The rear bearing of a fan motor sits in an aluminium flange that is screwed flat against a wall, and we need a removable closure that keeps damp air and splashes (IP54) out of its bore. Measured inward from the mounting face, the opening is 40.4 mm across to a depth of 1.6 mm, 36 mm to 3.6 mm and 37 mm to 6 mm, where a ledge narrows it to 33 mm; a pocket 6 mm wide and 2.8 mm deep runs outward from its edge for a prising blade. Nothing may stand out past the mounting face or touch the 15 mm shaft, which ends 6 mm deep and turns at 1,270 rpm, while fan pressure of up to 320 Pa may push on the closure, bearing grease may reach it and the seat may warm to an estimated 95 °C; 20,000 are needed a year.

Sealing, holding and removal by hand all fall to one soft piece, so I mould it in NBR, which stands the grease; its ageing at 95 °C is to be tested. A bead 37.6 mm across snaps through the 36 mm bore into the 37 mm groove, where it stays squeezed by 0.3 mm all round. The air pushes with only 320 Pa × π × (0.018 m)² = 0.33 N, so the bead needs no help from screws or glue.

The bead sits on a skirt about 1.3 mm thick, which can give as it goes in. The skirt's tapered end is 35.6 mm across, so it finds the bore by itself, and it stops on the ledge. The closed end is 2 mm thick and lies 0.3 mm below the mounting face, which leaves 3.7 mm to the shaft.

A 40 mm lip covers the step, and in the pocket a blade has 1.2 mm of room beneath it. The mould parts under this lip, so no flash crosses the sealing bead, and the rubber is soft enough to strip out over it.

CAD program (FreeCAD, mm):

```python
"""Rear cap. A soft plug: its bead snaps into the groove behind the rear bearing and seals there; it is prised out by its lip."""

import math

import FreeCAD as App
import Part
from FreeCAD import Vector

CAP_D, CAP_Z, CAP_WALL, CAP_SEAT, CAP_GROOVE, BEAD_Z, CAP_SQUEEZE = 36, 0.3, 2, 6, 0.5, 3.6, 0.3
CAP_LIP_R = 20
CAP_LIP_Z = 1.6


def section(*corners):
    """A half section to revolve, from corners (r, z) or (r, z, fillet radius)."""
    points = [Vector(c[0], 0, c[1]) for c in corners]
    edges = []
    last = points[-1]
    for i, c in enumerate(corners):
        p = points[i]
        if len(c) == 3:
            radius = c[2]
            a = (points[i - 1] - p).normalize()
            b = (points[(i + 1) % len(points)] - p).normalize()
            half = a.getAngle(b) / 2
            start = p + a * (radius / math.tan(half))
            end = p + b * (radius / math.tan(half))
            middle = p + (a + b).normalize() * (radius / math.sin(half) - radius)
            edges.append(Part.LineSegment(last, start).toShape())
            edges.append(Part.Arc(start, middle, end).toShape())
            last = end
        else:
            edges.append(Part.LineSegment(last, p).toShape())
            last = p
    return Part.Face(Part.Wire(edges))


r, crest = CAP_D / 2, CAP_D / 2 + CAP_GROOVE + CAP_SQUEEZE
cap = section((0, CAP_Z), (CAP_LIP_R - 0.05, CAP_Z, 0.5), (CAP_LIP_R, CAP_LIP_Z), (r, CAP_LIP_Z), (r - 0.05, BEAD_Z),
              (crest, BEAD_Z + 0.5), (crest, BEAD_Z + 1), (r - 0.2, CAP_SEAT), (r - 1.2, CAP_SEAT),
              (r - 1.4, CAP_Z + CAP_WALL, 0.8), (0, CAP_Z + CAP_WALL)).revolve(Vector(0, 0, 0), Vector(0, 0, 1), 360)

result = cap
Part.show(result)
```
